A servo rotor has two rows of eight magnets, each row 32 mm long on a core of its own. The magnets have flat backs 11 mm wide, which must lie 14 mm from the axis. To cancel torque ripple the rows must stand 7.5° apart, though both cores share one key, and the maker wants a single part number for both.

The shaft seat is 20.02 mm, with a 19.96 mm lead at its rear end that leaves the rear core 28 mm of press length. The 3 mm wide key stands 1.2 mm above the seat. Each core passes on up to 3.6 N m and carries the magnets' flux. That makes 40,000 a year.

One part can serve both rows if its flats are off centre from the keyway by half the skew. The octagon stands 3.75° round from the keyway; turned end for end, the second core leans the other way, and the rows end up 7.5° apart.

The section is constant, so it is pressed from iron powder with its keyway and sintered. Only the bore is ground. It is 28 mm across flats, and with corners rounded 0.6 mm each flat keeps about 11.1 mm for an 11 mm magnet.

The 20 mm bore is 0.02 mm under the seat. That gives about 36 MPa, and over the shorter press length 36 × 1,700 mm² × 0.12 × 10 mm ≈ 70 N m of grip, so the key mainly sets the angle. The keyway is 1.4 mm deep, clear of the key's top, and leaves 2.5 mm of iron under the flat. Both bore ends are chamfered 0.5 mm for pressing.

The part in CadQuery (millimetres):

```python
"""Rotor core. One flat for each magnet. The flats stand half the skew from the keyway, and the second core goes on reversed."""

import math
import cadquery as cq

CHAMFER = 0.5
SHEET, SHEETS = 0.5, 128
STACK_L = SHEET * SHEETS
POLES, ROWS = 8, 2
ROW_L = STACK_L / ROWS
SKEW = 7.5  # between the rows: half a period of the torque ripple
CORE_FLATS = 28
CORE_SEAT = 20
CORE_KEY, CORE_KEYWAY = (3, 3, 36, 1.8), 1.4  # DIN 6885: width, height, length, depth in the shaft
KEY_SLIP = 0.03


def core_blank(length):
    return (
        cq.Workplane("XY")
        .polygon(POLES, CORE_FLATS / math.cos(math.pi / POLES))
        .extrude(length)
        .edges("|Z")
        .fillet(0.6)
        .rotate((0, 0, 0), (0, 0, 1), 180 / POLES + SKEW / 2)
    )


def bore_with_lead_ins(diameter, length, size=CHAMFER):
    """A bore for a press fit, chamfered at both ends."""
    r = diameter / 2
    points = [(0, 0), (r + size, 0), (r, size), (r, length - size), (r + size, length), (0, length)]
    return cq.Workplane("XZ").polyline(points).close().revolve(360, (0, 0), (0, 1))


def keyway(key, bore, deep, length):
    return (
        cq.Workplane("XY")
        .box(bore / 2 + deep, key[0] + KEY_SLIP, length, centered=(False, True, False))
        .edges("|Z and >X")
        .fillet(0.15)
    )


core = (
    core_blank(ROW_L)
    .cut(bore_with_lead_ins(CORE_SEAT, ROW_L))
    .cut(keyway(CORE_KEY, CORE_SEAT, CORE_KEYWAY, ROW_L))
)

result = core
```
